- Two of these stand on a drone's battery tray, between two batteries that are pushed down from above. They guide the batteries and keep them off two live busbars.
- Datum: tray floor, on the centreline.
- Batteries: 11.3 kg each, inner faces 24 mm off centre. Each has an upright groove 20.8 mm wide and 122 mm high, whose bottom is 32 mm off centre.
- The battery's plug starts to engage 44 mm above the floor; by then the battery must be in line.
- Busbars: 8 wide, 6.35 thick, 15 mm off centre, rising 10 degrees. Their middle is 25 mm up at the front saddle and 64 mm at the rear. They are fitted first.
- Tray holes: 4.5 mm, 25.5 mm off centre.
- Load: 136 N sideways on the rear saddle from a battery in a 2 g shock, and 86 N on the front one.
- 200 a year, one design for both places.

Because the bars are already in place, the saddle has to drop over them: a block with two slots open below. Each slot is 9 mm wide, 0.5 mm clear of the bar on both sides. The rear position sets its height. There the rising bar's top reaches 69 mm within the saddle's length, so the slot's straight sides go to 71 mm, and the front position has room to spare.

The block is 63.2 mm wide and 20 mm long, which leaves 0.4 mm of play to each groove's bottom and sides. It is 120 mm high. Its top 26 mm taper both ways to lead the grooves on, so the battery is in line from 94 mm down, 50 mm before the plug.

The outer legs are 12 mm thick and take a tapping screw each from under the tray. Above the slots all three legs join, so both outer ones share the side load. The middle one has no screw and only stands on the tray, so it isn't counted on.

It is printed standing in ASA, which also insulates. The slots narrow at the top to a 4 mm bridge, so they need no support.

CAD program (CadQuery, mm):

```python
"""Busbar saddle. It guides both batteries, and keeps the busbars off them and off a metal post that stands between the busbars."""

import cadquery as cq

BATTERY_Y = 92.5
BATTERY_W = 137
GUIDE_W = 20
GUIDE_H = 120
GUIDE_TAPER = 26
GUIDE_GROOVE = 8
GUIDE_PLAY = 0.4
SADDLE_SCREW_Y = 25.5
BAR_Y = 15
BAR_W = 8

SADDLE_W = 2 * (BATTERY_Y - BATTERY_W / 2 + GUIDE_GROOVE - GUIDE_PLAY)
GUIDE_KNEE = GUIDE_H - GUIDE_TAPER
GUIDE_SIDE = [
    (GUIDE_W / 2, 0), (GUIDE_W / 2, GUIDE_KNEE), (2, GUIDE_H),
    (-2, GUIDE_H), (-GUIDE_W / 2, GUIDE_KNEE), (-GUIDE_W / 2, 0),
]

w, slot = SADDLE_W / 2, BAR_W / 2 + 0.5
saddle = (
    cq.Workplane("YZ")
    .polyline([(w, 0), (w, GUIDE_KNEE), (w - 14, GUIDE_H), (14 - w, GUIDE_H), (-w, GUIDE_KNEE), (-w, 0)])
    .close()
    .extrude(GUIDE_W / 2, both=True)
    .intersect(cq.Workplane("XZ").polyline(GUIDE_SIDE).close().extrude(w, both=True))
)
for y in (BAR_Y, -BAR_Y):
    saddle = saddle.cut(
        cq.Workplane("YZ")
        .polyline([(y - slot, 0), (y + slot, 0), (y + slot, 71), (y + 2, 74), (y - 2, 74), (y - slot, 71)])
        .close()
        .extrude(GUIDE_W / 2, both=True)
    )
saddle = saddle.cut(
    cq.Workplane("XY")
    .pushPoints([(0, SADDLE_SCREW_Y), (0, -SADDLE_SCREW_Y)])
    .circle(3.3 / 2)
    .extrude(16)
)

result = saddle
```
